Bracket that fixes one end of a gearmotor to the floor plate of a teaching robot. Four go into each robot, 80,000 a year.

Datum: the lower outer edge, where the plate's top meets the motor flange's plane.
- The flange is 2.5 mm thick and lies against the bracket's outer face. Two M3 × 6 screws pass through it from outside, at heights 13.1 and 21.5 mm.
- The plate is 1.6 mm thick. M3 × 6 screws come up through it, in holes 5.7 and 15.7 mm inward of the datum; one screw must be enough.
- The motor's case passes 4.7 mm to one side of the screws' centre line, so no spanner gets in behind.
- With the motor stalled, the flange pulls 3.6 N up or down. The tyre adds up to 1.1 N upward, 17 mm outside the flange's plane.
- Pupils take it apart again and again, and handle it bare.

No nut can be held behind the flange, so the bracket carries the threads itself. It is a bent strip of DC01 steel, 1.2 mm thick, from a progressive die. It is carbonitrided against thread wear, then tumbled and nickel plated.

Bare sheet would give an M3 thread only 2.4 turns. Collars drawn 0.5 mm out of the inner faces lengthen it to 1.7 mm, or 3.4 turns. All four holes get the same collar.

The strip is 7.5 mm wide, so it stays 0.95 mm clear of the motor's case. The leg is 25.3 mm high, 3.8 mm above the upper hole. The foot is 19.7 mm long, 4 mm past the inner hole, which takes the screw.

At that screw the loads bend the foot with 3.6 × 15.7 + 1.1 × 32.7 = 92 N mm. Counting only the 4.5 × 1.2 mm of sheet beside the hole, that is about 86 MPa. DC01 yields from about 140.

The part in build123d (millimetres):

```python
"""Motor angle."""

from build123d import *

M3 = 3
ANGLE_T, ANGLE_W, ANGLE_R = 1.2, 7.5, 1
ANGLE_X, ANGLE_FOOT, ANGLE_H = 40.7, 19.7, 25.3  # outer face from the robot's centre line, foot length, height
ANGLE_FOOT_HOLES = (25, 35)  # from the robot's centre line; the inner one takes the screw
COLLAR_H = 0.5  # drawn collars give the threads their length
AXLE_Z = 17.3
EAR_HOLE_PITCH = 8.4
UP = (Align.CENTER, Align.CENTER, Align.MIN)


def row(count, pitch):
    return [(k - (count - 1) / 2) * pitch for k in range(count)]


def bent_strip(width, thickness, radius, foot, height):
    """An L with its outer corner on the x axis, the foot along +y and the leg up."""
    with BuildPart(mode=Mode.PRIVATE) as strip:
        with BuildSketch(Plane.YZ) as section:
            Polygon((0, 0), (foot, 0), (foot, thickness), (thickness, thickness), (thickness, height), (0, height), align=None)
            fillet(section.vertices().sort_by_distance((thickness, thickness, 0))[0], radius)
            fillet(section.vertices().sort_by_distance((0, 0, 0))[0], radius + thickness)
        extrude(amount=width / 2, both=True)
    return strip.part


foot_holes = [Location((0, ANGLE_X - x, 0)) for x in ANGLE_FOOT_HOLES]
leg_holes = [Location((0, 0, AXLE_Z + z), (-90, 0, 0)) for z in row(2, EAR_HOLE_PITCH)]
with BuildPart() as angle:
    add(bent_strip(ANGLE_W, ANGLE_T, ANGLE_R, ANGLE_FOOT, ANGLE_H))
    with Locations(*foot_holes, *leg_holes):  # drawn collars, tapped M3
        Cylinder((M3 + ANGLE_T) / 2, ANGLE_T + COLLAR_H, align=UP)
        Cylinder(M3 / 2, ANGLE_T + COLLAR_H, align=UP, mode=Mode.SUBTRACT)

result = angle.part
```
